One of two uprights that carry a robot's upper arm. Datum: shoulder axis (x = 0, z = 0) and the cheek's inner face, in mm.

- Arm bearing on the axis: 100 outside, 10 wide. A 92 mm cap turns in it and passes out through the cheek.
- Countershaft bearing: 22 outside, 7 wide, at z = -93, 1 below the face.
- Belt idlers at z = -72.5: a fixed stud in an 18 x 20 bush at x = -14, and one at x = 16 in a 12.7 square slider, 24 long, with 6 of travel. Each takes 370 N, 14 inside the face.
- Saddle, against the face: M3 threads at (±57, -114.5), (±45, -103); 4 mm dowels at (±41, -116).
- Turret below: top at z = -124, radius 79, its axis 36 inside the face; three M3 screws rise on radius 68.5, at 45°, 90° and 135°.
- The arm swings ±115°. Outside the face it starts 70 from the axis.
- Warm motors nearby, up to 60 °C. 60 a year.

Bearing, belt and idlers all load this cheek close to its inner face, so that face is printed on the bed. The bearing seats stand upright and the pull runs along the layers. PETG stands the 60 °C.

The head has a radius of 64.5 mm. That leaves 14.5 mm of wall round the large bearing and 5.5 mm to the passing arm. Below it, arcs of 58 mm radius narrow the neck to 89 mm and give the arm room at both ends of its swing. The outside is domed and widens to the turret's 79 mm radius, where the screws are.

Bearing seats are bored 0.06 mm tight. Beyond the large bearing the hole is 94 mm, 1 mm clear of the cap. The fixed stud's bush has a deep bore, which spreads its 370 N over 20 mm of plastic. The slider runs in a pocket, with a push screw from the edge and a lock screw through a slot. Three slots for nuts take the screws from the turret.

CAD program (build123d, mm):

```python
"""Belt fork cheek. The origin is on the turret's axis, 273 below the shoulder axis; the inner face is at y = -36, the outside toward -Y."""

import functools
import math
from build123d import *

SHOULDER_Z = 273


def pair(u, v):
    return [(-u, v), (u, v)]


def polar(r, *angles):
    return [(r * math.cos(math.radians(a)), r * math.sin(math.radians(a))) for a in angles]


CENTRE = [(0, 0)]
CLEAR = {3: 3.4, 4: 4.5}
COUNTERBORE = {3: 6.4, 4: 8.4}
NUT_AF, NUT_H = {3: 5.5, 4: 7}, {3: 2.4, 4: 3.2}
BEARINGS = {  # bore, outside, width, inner ring's rim
    "608": (8, 22, 7, 12.5), "623": (3, 10, 4, 5.2), "624": (4, 13, 5, 6.9), "685": (5, 11, 5, 6.9), "688": (8, 16, 5, 10.6),
    "698": (8, 19, 6, 11.5), "6802": (15, 24, 5, 17.9), "6803": (17, 26, 5, 19.9), "6805": (25, 37, 7, 28.8), "6816": (80, 100, 10, 86)}
DOWEL_D = 4
DOWEL_DEPTH = 10
SLIP = 0.02
PRESS = 0.06
TURRET_R = 79
SEAM_Z = 149
FORK_DOWELS = pair(41, 157)
CHEEK_ANGLES, CHEEK_SCREW_R, CHEEK_NUT_Z = (45, 90, 135), 68.5, 163.5  # screws from the turret, and the floor of their nuts' slots
COUNTER2_Z, COUNTER2_BEARINGS = 180, (-37, 67)  # the bearings' inner faces
GAP = 36  # inner faces of all cheeks
HEAD_R, NECK_HALF, NECK_R = 64.5, 44.5, 58
DOME = [(140, 79, 79), (165, 78.8, 79), (190, 77.5, 79), (215, 75.5, 80), (240, 73.5, 83), (265, 71.5, 87),
        (290, 68, 90), (315, 62, 90), (340, 52, 90)]  # z, crown, radius of the cheek's section
CROSS_SCREWS = [(57, 158.5, 50, 20), (45, 170, 60, 30)]  # x, z, seat, length
ZERO_HOLE_Z = 333
NECK_HOLE = (25, 219)
INDEX_HOLE = (43.5, 309)
RIDGE = [(314, 1, 60, 61.5), (338, 16, 47, 58)]  # pointer on a cheek's crown: z, half width, foot and crest
IDLER_X = -14
SLIDER_X = 16
LOCK_SLOT = (2, 24)
SLIDER_LEN, SLIDER_ROOM, SLIDER_BAR, PUSH_Y = (0, 24), (-2.5, 27.5), 12.7, -43
STUD_D = 8
STUD_WALL = 4.2
BUSH_D = 18
PUSH_NUT_X = 29.5
IDLERS2_Z, IDLERS2_FLOOR = 200.5, -60.2
CAN_D = 92
X, Y, Z = Vector(1, 0, 0), Vector(0, 1, 0), Vector(0, 0, 1)
ON_FLOOR = (Align.CENTER, Align.CENTER, Align.MIN)


def station(axis, at):
    """The sketch plane square to an axis: (y, z) along X, (x, z) along Y, (x, y) along Z."""
    return Plane.YZ.offset(at) if axis is X else Plane.XZ.offset(-at) if axis is Y else Plane.XY.offset(at)


def run(sketch, axis, start, end, mode=Mode.ADD):
    extrude(sketch, amount=abs(end - start), dir=axis * math.copysign(1, end - start), mode=mode)


def bore(axis, d, start, end, at=CENTRE, lead=0, mode=Mode.SUBTRACT):
    """Round holes from start to end, with a lead-in chamfer at the start."""
    with BuildSketch(station(axis, start)) as mouths:
        with Locations(*at):
            Circle(d / 2)
    run(mouths.sketch, axis, start, end, mode)
    if lead:
        inward = axis * math.copysign(1, end - start)
        with Locations(*[Plane(station(axis, start).from_local_coords(p), z_dir=inward) for p in at]):
            Cone(d / 2 + lead, d / 2, lead, align=ON_FLOOR, mode=Mode.SUBTRACT)


def block(xs, ys, zs, mode=Mode.ADD):
    with Locations((sum(xs) / 2, sum(ys) / 2, sum(zs) / 2)):
        Box(*(abs(b - a) for a, b in (xs, ys, zs)), mode=mode)


def pocket(xs, ys, zs):
    block(xs, ys, zs, Mode.SUBTRACT)


def slots(axis, width, travel, start, end, at, angle=0):
    with BuildSketch(station(axis, start)) as mouths:
        with Locations(*at):
            SlotCenterToCenter(travel, width, rotation=angle)
    run(mouths.sketch, axis, start, end, Mode.SUBTRACT)


def screw_holes(axis, d, outside, seat, end, at, head=None):
    """Counterbored clearance holes."""
    bore(axis, head or COUNTERBORE[d], outside, seat, at)
    bore(axis, CLEAR[d], seat, end, at)


def dowel_holes(axis, fit, mouth, way, at):
    bore(axis, DOWEL_D + fit, mouth, mouth + way * DOWEL_DEPTH, at, lead=0.3)


def bearing_seat(number, mouth, way, at=CENTRE, axis=Y):
    bore(axis, BEARINGS[number][1] - PRESS, mouth, mouth + way * BEARINGS[number][2], at, lead=0.5)


def keep_side(side, y=0):
    split(bisect_by=station(Y, y), keep=Keep.BOTTOM if side > 0 else Keep.TOP)


def idler_slots(z, floor, spot_x):
    """Bush of the fixed idler, slider and push screw in a belt cheek."""
    slots(Y, 13, 41, -90, floor, [(3, z)])
    bore(Y, CLEAR[4], floor, -GAP, [(IDLER_X, z)])
    bore(Y, BUSH_D - PRESS, -GAP, floor + STUD_WALL, [(IDLER_X, z)], lead=0.5)
    slots(Y, CLEAR[4], LOCK_SLOT[1] - LOCK_SLOT[0], floor, -GAP, [(sum(LOCK_SLOT) / 2, z)])
    slots(Y, STUD_D + 0.4, 7, -GAP, floor + STUD_WALL, [(SLIDER_X, z)])
    pocket(SLIDER_ROOM, (-GAP, -GAP - SLIDER_BAR), (z - SLIDER_BAR / 2 - 0.2, z + SLIDER_BAR / 2 + 0.2))
    pocket((PUSH_NUT_X - 0.2, PUSH_NUT_X + NUT_H[4]), (-GAP, PUSH_Y - 4.3), (z - 3.65, z + 3.65))
    screw_holes(X, 4, 70, spot_x, SLIDER_LEN[1], [(PUSH_Y, z)])


def under_trough(half_width, start, end):
    """The undersides of the saddle and the belt cheek are hollow"""
    with BuildSketch(station(Y, start)) as hollow:
        Polygon((0, SEAM_Z), (half_width, SEAM_Z), (half_width, 170), (19, 170), (19, 160), (0, 160), align=None)
        mirror(about=Plane.YZ)
    run(hollow.sketch, Y, start, end, Mode.SUBTRACT)


@functools.cache
def fork_cheek():
    """The far cheek's domed skin, with the screws that both cheeks have."""
    neck_x = NECK_HALF + NECK_R
    neck_z = SHOULDER_Z - math.sqrt((HEAD_R + NECK_R) ** 2 - neck_x ** 2)
    throat = Vector(0, SHOULDER_Z) + Vector(neck_x, neck_z - SHOULDER_Z) * (HEAD_R / (HEAD_R + NECK_R))
    hem = Vector(neck_x, neck_z) + Vector(*polar(NECK_R, 250)[0])
    with BuildPart() as cheek:
        for z, crown, radius in DOME:
            with BuildSketch(Plane.XY.offset(z)):
                with BuildLine():
                    half = math.sqrt(radius ** 2 - (radius - crown + 22) ** 2)
                    ThreePointArc((-half, 22), (0, crown), (half, 22))
                    Line((half, 22), (-half, 22))
                make_face()
        loft()
        with BuildSketch(station(Y, 0)):
            with BuildLine():
                ThreePointArc((-throat.X, throat.Y), (0, SHOULDER_Z + HEAD_R), throat)
                for side in (-1, 1):
                    ThreePointArc((side * throat.X, throat.Y), (side * NECK_HALF, neck_z), (side * hem.X, hem.Y))
                Polyline((-hem.X, hem.Y), (-hem.X, SEAM_Z), (hem.X, SEAM_Z), hem)
            make_face()
        extrude(amount=-2 * TURRET_R, mode=Mode.INTERSECT)
        dome = cheek.faces().filter_by(GeomType.BSPLINE).sort_by(SortBy.AREA)[-1]
        fillet([e for e in dome.edges() if e.center().Z > SEAM_Z + 20], 4)
        with BuildPart():
            for z, half, foot, crest in RIDGE:
                with BuildSketch(Plane.XY.offset(z)):
                    Polygon((-half, GAP + 4), (half, GAP + 4), (half, foot), (0, crest), (-half, foot), align=None)
            loft()
            bore(Y, 2 * HEAD_R - 0.2, GAP, TURRET_R, [(0, SHOULDER_Z)], mode=Mode.INTERSECT)
        keep_side(1, GAP)
        dowel_holes(Y, SLIP, GAP, 1, FORK_DOWELS)
        for x, z, seat, _ in CROSS_SCREWS:
            screw_holes(Y, 3, TURRET_R, seat, GAP, pair(x, z))
        bore(Z, CLEAR[3], SEAM_Z, CHEEK_NUT_Z + 6, polar(CHEEK_SCREW_R, *CHEEK_ANGLES))
        for angle, (x, y) in zip(CHEEK_ANGLES, polar(CHEEK_SCREW_R + 4.6, *CHEEK_ANGLES)):
            with Locations(Location((x, y, CHEEK_NUT_Z), angle)):
                Box(16, NUT_AF[3] + 0.3, NUT_H[3] + 0.2, align=ON_FLOOR, mode=Mode.SUBTRACT)
        bore(Y, 4, TURRET_R, GAP, [(0, ZERO_HOLE_Z)])
    return cheek.part


inner = COUNTER2_BEARINGS[0]
with BuildPart() as cheek:
    add(mirror(fork_cheek(), about=Plane.XZ, mode=Mode.PRIVATE))
    bearing_seat("6816", -GAP, -1, [(0, SHOULDER_Z)])
    bore(Y, CAN_D + 2, -GAP, -TURRET_R, [(0, SHOULDER_Z)])
    bore(Y, BEARINGS["608"][1] - PRESS, -GAP, inner - BEARINGS["608"][2], [(0, COUNTER2_Z)], lead=0.5)
    bore(Y, 17, inner, inner - 9, [(0, COUNTER2_Z)])
    idler_slots(IDLERS2_Z, IDLERS2_FLOOR, NECK_HALF)
    bore(Y, 5, -TURRET_R, -GAP - 12, pair(*NECK_HOLE))
    bore(Y, 4, -TURRET_R, -GAP - 4, [INDEX_HOLE])
    under_trough(33, -GAP, -GAP - 22)

result = cheek.part
```
